In each rotor of a quadcopter two 688 ball bearings, 8 x 16 x 5 mm, share a bore of 15.99 to 16.02 mm, with their facing sides 15 mm apart. A part between them must pass 65 N from one outer ring to the other, made up of 40 N of lift and 25 N of preload, while the inner rings and an 8 mm shaft turn at up to 4,800 rpm without touching it. It slides in by hand, and 80,000 are needed a year.

Only the outer rings may be touched, so the part is a thin sleeve, turned from 6061 aluminium. Its ends have to be square to the bore, or they would tilt the bearings; turning gives this directly.

The length is 15 mm, set by the bearings. An outside diameter of 15.9 mm leaves at least 0.045 mm a side, so it slides in and still stays centred. The 14 mm bore makes the wall 0.95 mm, which keeps contact to the outer rings and leaves 3 mm round the shaft.

The ring's area is 44.6 mm², so 65 N presses it with 1.5 MPa. Strength doesn't settle the wall; the bearing's outer ring does.

The model, in CadQuery:

```python
"""Motor spacer."""

import cadquery as cq

MOTOR_SPACER = (14, 15.9, 15)
size = MOTOR_SPACER

result = cq.Workplane("XY").circle(size[1] / 2).circle(size[0] / 2).extrude(size[2])
```
